- Insulation for the side of a CO2 incubator. The chamber holds 37 °C in rooms down to 18 °C, and the whole unit may draw only 380 W.
- Datum: x from the cabinet's middle, y back from its front face, z up from the bench.
- Lies against the side panel's inner face at x 384.
- Room: deck at z 104, the top cover's fold at z 880.5, an insulating collar ending at y 39.5, the bulkhead at y 564.
- Lugs that carry the chamber reach out to x 352. Heated surfaces behind them may reach 70 °C.
- Rear, top and bottom insulation ends at x 358.
- No load but its own weight.
- One on each side of the cabinet, 6,000 a year.

Thickness is a balance between heat loss and the chamber's lugs. From the side panel to the lugs there are 32 mm. I use 25 mm, which leaves 7 mm of air, so the foam touches nothing that is warm. The loss is then 0.405 m² × 0.035 W/mK / 0.025 m × 19 K = 11 W.

The panel is moulded from rigid polystyrene bead foam, which is light and needs no skin here, since it is shut in.

It measures 773 × 524 mm. That fills the depth from collar to bulkhead and leaves 3.5 mm under the top cover's fold. The inner face lies at x 359, 1 mm outside the neighbouring insulation, so the joints stay narrow.

The edges lean 1° so that the panel leaves the mould, and the corners have a 5 mm radius. It has no holes and is symmetrical, so one mould serves both sides of the cabinet.

The model, in OpenSCAD:

```openscad
// Side foam, drawn lying flat about its own middle: x runs along the cabinet's height, y along its depth,
// and z from the side panel's inner face (z = 0) towards the chamber.

$fn = 96;

H = 905;
T = 1;
DECK_Z = 104;
BAY_Y = 565;
FOAM = 25;
FOAM_Y = 40;

w = H - 28 - DECK_Z;
h = BAY_Y - T - FOAM_Y;
t = FOAM;

// Rounded rectangle, full size at the top, its sides drawn in by taper degrees towards z = 0.
module slab(w, h, depth, r, taper) {
    hull()
        for (x = [-1, 1], y = [-1, 1])
            translate([x * (w / 2 - r), y * (h / 2 - r), 0])
                cylinder(h = depth, r1 = r - depth * tan(taper), r2 = r);
}

slab(w, h, t, 5, taper = 1);
```
